A hollow-shaft robot joint's rear cover holds and cools its drive board and passes 25 N m to the link behind. Heights are from the link's face, angles from the front, anticlockwise seen from the output. The link uses seven M2.5 screws from 25.7° and 2 mm dowels at ±90°, all on 52.4. The case ring (bore 49.4, chamfered 0.3) seats at 3.8, with M1.6 threads on 52.6 every 51.4° except 0°, and 1.5 mm pins on 52.4 at 62°, 143°, 192°, 297°, reaching down to 1. The board, 48.6 across, lies at 4.8 on a 42.8 circle: M1.6 screws at 0°, 126°, 202°, 261°, 2 mm pins at 116°, 271°. Under it are transistors 1 high (157° to 217°) and sockets 4.9 x 8.9 x 4.5 on 37.6 at ±29°. A 25 x 4 bearing starts at 0.5. A cable shield earths at 0°. Make 1,000 yearly.

Heat and torque both leave through this piece, so it is 6061-T6, turned and milled, then anodised. Spigot and bearing seat are cut in one chucking, to keep the tube's bearing true to the case. The ring's bore is straight only from 4.1, so the spigot's chamfer is just 0.1 mm: the spigot is straight up to 4.4, and they meet over 0.3 mm. A 0.3 mm chamfer would leave 0.1 mm, too little to rely on.

The floor is 1 mm thick under most of the board, leaving 3.8 mm for parts. Under the transistors it rises to 3. Their faces are at 3.8, so a 1 mm thermal pad is squeezed 20%. Four posts carry the board; two of them are wider and take the locating pins too. Windows 0.2 mm larger all round let the sockets end inside the rear face.

The cover screws sit in notches 3 mm deep, so their heads stay clear of the link, with 0.8 mm of metal under each. The case pins carry 25 / (4 x 0.0262) = 239 N each over 2.65 mm, clear of their chamfers, or 60 MPa. The front notch has a flat and a radial M1.6 thread for the shield. Anodising insulates, and would leave the shield no sure earth, so this flat and all the threads are masked from it. Bare metal then leads from the shield to the link's screws. Two key slots mark the rim.

CAD program (FreeCAD, mm):

```python
"""End cover. z = 0 is the link's face, and the front is -Y.

POSTS, PEGS, SOCKETS and SINK_TO count from +X, so they read 90 degrees less than from the front; all other angles count from the front.
"""

import FreeCAD as App
import Part
from FreeCAD import Vector
from math import cos, dist, hypot, radians, sin, tan

BODY_R = 28.5
COVER_Z = 3.8
FIT = 0.01  # clearance on the radius: taken off the spigot, and added to the bearing seat for retaining compound
M16 = (1.6, 0.35, 1.8)
M25 = (2.5, 0.45, 2.7)
RING_BORE_R = 24.7
CLOCK_PINS = (62, 143, 192, 297)
CLOCK_PIN_R = 26.2
CLOCK_PIN_D = 1.5
CLOCK_PIN_Z = 1
CLOCK_HOLE_DEPTH = COVER_Z - CLOCK_PIN_Z + 0.2
DOWEL_D, SHORT_DOWEL_L = 2, 4  # the link's dowels are m6 in H7; the board's pins, 4 long, are slotted spring pins
B2520 = (20, 25, 4)
REAR_BEARING_Z = 0.5
BOARD_Z = 4.8
BOARD_T = 1
POSTS = (36, 112, 171, 270)
PEGS = (26, 181)
POST_R = 21.4
POST_D = 4.4
SOCKETS = (241, 299)
SOCKET_R = 18.8
WINDOW_SIZE = (5.3, 9.3)
WINDOW_CORNER = 0.6
NOTCH_COUNT, NOTCH_W, NOTCH_Z, EARTH_FACE_R, EARTH_Z, EARTH_CORNER = 7, 3.6, 3, 27.2, 1.55, 1
COVER_SCREWS, COVER_SCREW_R = [k * 360 / NOTCH_COUNT for k in range(1, NOTCH_COUNT)], 26.3
KEYWAYS, KEYWAY_W, KEYWAY_R = (33, -33), 2.5, 26.4
MOUNT_HOLES, MOUNT_DOWELS, MOUNT_R = [(k + 0.5) * 360 / NOTCH_COUNT for k in range(NOTCH_COUNT)], (90, -90), 26.2  # for the link: threads between the notches, and two reamed holes
FLOOR_Z, RIM_R, BOSS_R, BOSS_Z, COVER_BORE_R = 1, 23.8, 13.7, 4.5, 11.7
SINK_TO, SINK_Z, ROOM_CORNER = 136, 3, 1.7

ORIGIN, UP = Vector(0, 0, 0), Vector(0, 0, 1)


def polar(r, angle):
    return r * cos(radians(angle)), r * sin(radians(angle))


def round_case(r, angles):
    return [polar(r, a - 90) for a in angles]


def facing(angle, r, z=0):
    """The placement that looks outward from the case at that angle: x runs round the case, y up."""
    turn = App.Rotation(UP, angle) * App.Rotation(Vector(1, 0, 0), 90)
    return App.Placement(Vector(*polar(r, angle - 90), z), turn)


def chamfered(profile):
    points = []
    for before, corner, after in zip(profile[-1:] + profile[:-1], profile, profile[1:] + profile[:1]):
        if len(corner) == 2:
            points.append(corner)
            continue
        for other in (before, after):
            share = corner[2] / dist(corner[:2], other[:2])
            points.append(tuple(c + (o - c) * share for c, o in zip(corner[:2], other)))
    return points


def turned(profile):
    """The solid of revolution about Z of a profile of (radius, z) points."""
    points = [Vector(r, 0, z) for r, z in chamfered(profile)]
    return Part.Face(Part.makePolygon(points + points[:1])).revolve(ORIGIN, UP, 360)


def face_of(curves):
    return Part.Face(Part.Wire([c.toShape() for c in curves]))


def radial_slot(r, d, start, end, height):
    """A slot with its round end at radius r, open outward; it can be widened from one angle to another."""
    def at(angle, x, y):
        return App.Rotation(UP, angle).multVec(Vector(x, y, 0))

    half, tip, k = d / 2, r - d / 2, d / 2 * cos(radians(45))
    outer0, side0 = at(start, r + 4, -half), at(start, r, -half)
    outer1, side1 = at(end, r + 4, half), at(end, r, half)
    if start == end:
        inner = [Part.Arc(side0, at(start, tip, 0), side1)]
    else:
        tip0, tip1 = at(start, tip, 0), at(end, tip, 0)
        inner = [Part.Arc(side0, at(start, r - k, -k), tip0),
                 Part.Arc(tip0, at((start + end) / 2, tip, 0), tip1),
                 Part.Arc(tip1, at(end, r - k, k), side1)]
    outline = [Part.LineSegment(outer0, side0), *inner, Part.LineSegment(side1, outer1), Part.LineSegment(outer1, outer0)]
    return face_of(outline).extrude(UP * height)


def rounded_box(width, length, height, corner):
    """A box centred on the origin in x and y, with its upright edges rounded."""
    box = Part.makeBox(width, length, height, Vector(-width / 2, -length / 2, 0))
    return box.makeFillet(corner, [e for e in box.Edges if abs(e.CenterOfMass.z - height / 2) < FIT])


def ball_slot(plane, length, d):
    """An upright slot with a round bottom, whose axis lies in the plane."""
    r, top = d / 2, length / 2
    k = r * cos(radians(45))
    low, low_side, side, end = Vector(0, -r, 0), Vector(r, -r, 0), Vector(r, top - r, 0), Vector(0, top, 0)
    half = face_of([Part.LineSegment(low, low_side), Part.LineSegment(low_side, side),
                    Part.Arc(side, Vector(k, top - r + k, 0), end), Part.LineSegment(end, low)])
    bottom = half.revolve(ORIGIN, Vector(0, 1, 0), 180)
    low_left, left = Vector(-r, -r, 0), Vector(-r, top - r, 0)
    full = face_of([Part.LineSegment(low_left, low_side), Part.LineSegment(low_side, side),
                    Part.Arc(side, end, left), Part.LineSegment(left, low_left)])
    slot = bottom.fuse(full.extrude(UP * 4)).removeSplitter()
    return slot.transformed(plane.toMatrix())


def blind_hole(d, depth, drill=None, past=0):
    """A hole down from z = 0 that ends in the drill's point; a tapped one goes on past its thread at the drill's size."""
    core = (drill or d) / 2
    wall = [(d / 2, 0), (d / 2, -depth)] + ([(core, -depth), (core, -depth - past)] if drill else [])
    return turned([*wall, (0, -depth - past - core * tan(radians(20))), (0, 0)])


def tapped(screw, depth):
    d, pitch, _ = screw
    return blind_hole(d, depth, d - pitch, 1.6 * pitch)


def reamed(d, depth):
    return blind_hole(d, depth, d - 0.2, 0.6)


# The spigot's chamfer is small, to leave 0.3 of straight fit above the chamfer of the ring's bore
END_COVER = [(RIM_R - 0.4, BOARD_Z), (RIM_R - 0.4, BOSS_Z), (RING_BORE_R - FIT, BOSS_Z, 0.1), (RING_BORE_R - FIT, COVER_Z), (BODY_R, COVER_Z, 0.15), (BODY_R, 0, 0.2),
             (COVER_BORE_R, 0, 0.1), (COVER_BORE_R, REAR_BEARING_Z), (B2520[1] / 2 + FIT, REAR_BEARING_Z), (B2520[1] / 2 + FIT, BOSS_Z, 0.3), (BOSS_R + 1, BOSS_Z), (BOSS_R + 1, BOARD_Z)]
POST_THREAD, PEG_DEPTH = 2.6, SHORT_DOWEL_L - BOARD_T


def cover_room(lower):
    """The room for the board's parts, between the posts; its lower level leaves the transistors' heat sink standing."""
    room = Part.makeCylinder(RIM_R, BOARD_Z).cut(Part.makeCylinder(BOSS_R, BOARD_Z))
    for post in POSTS:
        # each peg is joined to the nearest post
        group = [post] + [peg for peg in PEGS if min(POSTS, key=lambda a: abs(a - peg)) == post]
        room = room.cut(radial_slot(POST_R, POST_D, min(group), max(group), BOARD_Z))
    if lower:
        sink = Part.makeCylinder(RIM_R + 1, BOARD_Z, ORIGIN, UP, SINK_TO - POSTS[0])
        room = room.cut(sink.rotated(ORIGIN, UP, POSTS[0]))
    sink_corner = Vector(*polar(POST_R - POST_D / 2, POSTS[0]), BOARD_Z / 2)
    corners = []
    for edge in room.Edges:
        c = edge.CenterOfMass
        if abs(c.z - BOARD_Z / 2) > FIT:
            continue
        # upright edges on the rim and the boss, but not the cylinders' seams at y = 0
        on_wall = min(abs(hypot(c.x, c.y) - r) for r in (RIM_R, BOSS_R)) < FIT and abs(c.y) > FIT
        if on_wall or (lower and c.distanceToPoint(sink_corner) < FIT):
            corners.append(edge)
    return room.makeFillet(ROOM_CORNER, corners)


part = turned(END_COVER)
for floor in (SINK_Z, FLOOR_Z):
    part = part.cut(cover_room(floor == FLOOR_Z).translated(UP * floor))

holes = []
for a in POSTS:
    holes.append(tapped(M16, POST_THREAD).translated(Vector(*polar(POST_R, a), BOARD_Z)))
for a in PEGS:
    holes.append(reamed(DOWEL_D, PEG_DEPTH).translated(Vector(*polar(POST_R, a), BOARD_Z)))
for x, y in round_case(CLOCK_PIN_R, CLOCK_PINS):
    holes.append(blind_hole(CLOCK_PIN_D, CLOCK_HOLE_DEPTH).translated(Vector(x, y, COVER_Z)))
for hole in holes:
    part = part.cut(hole)

for a in SOCKETS:
    window = rounded_box(*WINDOW_SIZE, COVER_Z, WINDOW_CORNER).translated(Vector(SOCKET_R, 0, 0))
    part = part.cut(window.rotated(ORIGIN, UP, a))
for r, places in ((M16[2] / 2, round_case(COVER_SCREW_R, COVER_SCREWS)),
                  (M25[0] / 2, round_case(MOUNT_R, MOUNT_HOLES)),
                  (DOWEL_D / 2, round_case(MOUNT_R, MOUNT_DOWELS))):
    for x, y in places:
        part = part.cut(Part.makeCylinder(r, COVER_Z, Vector(x, y, 0)))

for a in COVER_SCREWS:
    part = part.cut(radial_slot(COVER_SCREW_R, NOTCH_W, a - 90, a - 90, NOTCH_Z))
for angle in KEYWAYS:
    part = part.cut(ball_slot(facing(angle, KEYWAY_R), 2 * NOTCH_Z, KEYWAY_W))

# the shield's flat; masked from the anodising, as all threads are
earth_flat = rounded_box(NOTCH_W, 2 * NOTCH_Z, 3, EARTH_CORNER)
part = part.cut(earth_flat.transformed(facing(0, EARTH_FACE_R).toMatrix()))
earth_thread = tapped(M16, EARTH_FACE_R - RIM_R + 2.2 * M16[1])
part = part.cut(earth_thread.transformed(facing(0, EARTH_FACE_R, EARTH_Z).toMatrix()))

result = part.removeSplitter()
Part.show(result)
```
